Eight soldered leads leave a circuit board inside a motor and pass through a metal wall. Something must keep them off the wall's edges and stop them from flexing at their joints.

- Datum: the board's top, z = 0; motor axis at x = y = 0.
- Leads: 1.5 across the insulation, in one row at y = -31, 2.74 apart, centred on x = 0.
- Wall: from z = 2.6 to 5.1. Its opening is 24 x 5 with R2 corners on the board's side, centred at (0, -31), and narrows by 5 degrees a side.
- Coil ends stand on the board at y = -36.2, so stay above y = -35.
- The wall comes down over the leads last, with nobody able to reach in. The piece must not escape afterwards.
- Leads reach about 110 °C; the motor vibrates.
- Quantity: 10,000 a year.

The piece has to grip, give and stand 110 °C, so it is silicone, moulded in one shot with its eight holes.

The holes are 1.3 for leads of 1.5, so each lead is squeezed by 0.1 a side right above its solder joint. Between the holes 1.44 of rubber remains.

The foot is 26 x 7 and 2.4 high, 1 mm larger all round than the opening. It lies between board and wall with 0.2 to spare, so it can't follow the leads out, and it doesn't press on the board. Its edge ends at y = -34.5, clear of the coil ends.

The nose is 4.5 long and has the opening's 5 degree taper, 0.1 larger a side. It enters loosely and tightens only over the last of the travel, which suits a wall that is lowered blind. It stands 1.8 beyond the wall, where it holds the leads off the edge. Its end is rounded by 0.5 to find the opening.

The part in FreeCAD (millimetres):

```python
"""Lead grommet. Its foot stands on z = 0, the board's top."""

import math

import FreeCAD as App
import Part
from FreeCAD import Vector

RECESS_DRAFT = 5
LEAD_IN = 0.5
PASSAGE_W, PASSAGE_H, PASSAGE_R, PASSAGE_Y = 24, 5, 2, -31  # tapered opening for the leads' grommet
MOULD_DRAFT = 1
PHASE_LEADS = 8
GROMMET_FOOT, GROMMET_LEDGE, GROMMET_NOSE, GROMMET_HOLE = 2.4, 1, 4.5, 1.3
GROMMET_SQUEEZE = 0.1  # a side, in the wall's opening
GROMMET_H = GROMMET_FOOT + GROMMET_NOSE
PIN_PITCH = 2.74
PIN_ROWS = 2.84
DSUB_PINS = [((3.5 - k) * PIN_PITCH, -PIN_ROWS / 2) for k in range(8)] + [((3 - k) * PIN_PITCH, PIN_ROWS / 2) for k in range(7)]
LEADS_X = [x for x, _ in DSUB_PINS[:PHASE_LEADS]]


def passage(grow=0, z=0):
    """The mouth of the leads' opening on the coils' side of the bearing wall, grown all round."""
    r = PASSAGE_R + grow
    x = PASSAGE_W / 2 + grow
    y = PASSAGE_H / 2 + grow
    cx, cy = PASSAGE_W / 2 - PASSAGE_R, PASSAGE_H / 2 - PASSAGE_R  # corner centres
    up = Vector(0, 0, 1)

    def point(px, py):
        return Vector(px, PASSAGE_Y + py, z)

    return Part.Wire([
        Part.makeLine(point(-cx, -y), point(cx, -y)),
        Part.makeCircle(r, point(cx, -cy), up, 270, 360),
        Part.makeLine(point(x, -cy), point(x, cy)),
        Part.makeCircle(r, point(cx, cy), up, 0, 90),
        Part.makeLine(point(cx, y), point(-cx, y)),
        Part.makeCircle(r, point(-cx, cy), up, 90, 180),
        Part.makeLine(point(-x, cy), point(-x, -cy)),
        Part.makeCircle(r, point(-cx, -cy), up, 180, 270),
    ])


def tapered(grow, z, height, taper):
    """A block on the passage's outline, drawn in towards its top."""
    inset = height * math.tan(math.radians(taper))
    return Part.makeLoft([passage(grow, z), passage(grow - inset, z + height)], True, True)


foot = tapered(GROMMET_LEDGE, 0, GROMMET_FOOT, MOULD_DRAFT)
nose = tapered(GROMMET_SQUEEZE, GROMMET_FOOT, GROMMET_NOSE, RECESS_DRAFT)
grommet = foot.fuse(nose).removeSplitter()

top_edges = [e for e in grommet.Edges if abs(e.CenterOfMass.z - GROMMET_H) < 1e-4]
grommet = grommet.makeFillet(LEAD_IN, top_edges)

holes = [Part.makeCylinder(GROMMET_HOLE / 2, GROMMET_H, Vector(x, PASSAGE_Y, 0)) for x in LEADS_X]
grommet = grommet.cut(holes)

result = grommet
Part.show(result)
```
